In an air actuator, a return spring has to stand over a stack of other parts. Please design the piece that bridges them, 5,000 a year.

The datum is the housing's floor, flat out to a diameter of 39.5 mm. On it lie disc springs, 35.5 mm across. In their middle the hexagon head of a guide sleeve, 22 mm across flats, rises to 7.9 mm, with a bronze bush pressed in flush. The bush must not be able to work its way out. A 7.95 mm spindle slides through the centre.

The return spring is 24.5 mm outside and 18.9 mm inside. Its lower end belongs at 11.5 mm, and it must stay centred. It presses with 163 to 239 N. The piston's rim, 36 mm inside, comes down to 12.5 mm, and a washer above the spring comes down to 38 mm. Nothing else holds your part. Up to 140 °C, dry air.

The piece is a cap over the stack. The spring always presses on it, so it needs no fixing. It is injection moulded in glass-filled PPS, which keeps its shape under a steady load in the heat.

A skirt 36.1 mm inside clears the disc springs by 0.3 mm all round. It is 39.3 mm across at the foot, just within the flat floor. The deck is 2.5 mm thick with its top at 11.5 mm, 1 mm below the lowest position of the piston's rim. Its underside is 1.1 mm above the sleeve's head, so the bush cannot leave its seat.

A hollow post rises 10 mm inside the spring with 0.3 mm of play and keeps it centred. It ends at 21.5 mm, well below the washer. The spindle passes through a 9.1 mm hole. Skirt and post taper slightly so that the piece leaves its mould.

CAD program (build123d, mm):

```python
"""Filler. Seats the return spring and shuts the guide bush in."""

from build123d import *

EDGE = 0.5
ROD_HOLE = 8.5
CONE_D = 35.5
WALL = 3
FLOOR_Z = 125
PISTON_Z = 145.5
PISTON_H = 34.5
CROWN_T = 4.5
FILLER_H = 11.5
FILLER_POST = 10
SUPPORT_D = 24.5
SUPPORT_RIM = 2.5
CROWN_Z = PISTON_Z + PISTON_H - CROWN_T
RETURN_SPRING = {"wire": 2.8, "outer": SUPPORT_D, "active_coils": 5.5, "free_length": 53.5,
                 "fitted_length": CROWN_Z - SUPPORT_RIM - FLOOR_Z - FILLER_H}


def section(*corners):
    """An upright sketch through corners (r, z), or (r, z, fillet radius)."""
    with BuildSketch(Plane.XZ) as sketch:
        with BuildLine():
            Polyline([c[:2] for c in corners], close=True)
        make_face()
        for r, z, radius in (c for c in corners if len(c) == 3):
            fillet(sketch.vertices().sort_by_distance((r, z, 0))[0], radius)
    return sketch.sketch


skirt, post, top = CONE_D / 2 + 0.3, RETURN_SPRING["outer"] / 2 - RETURN_SPRING["wire"] - 0.3, FILLER_H + FILLER_POST
wall = WALL - EDGE
with BuildPart() as filler:
    revolve(section((skirt, 0), (skirt + 1.6, 0), (skirt + 1.4, FILLER_H, 3), (post, FILLER_H), (post - EDGE, top, 1),
                    (post - wall + 0.2, top), (post - wall, FILLER_H, 0.6), (ROD_HOLE / 2 + 0.3, FILLER_H),
                    (ROD_HOLE / 2 + 0.3, FILLER_H - wall), (skirt - 0.2, FILLER_H - wall, 1)), Axis.Z)

result = filler.part
```
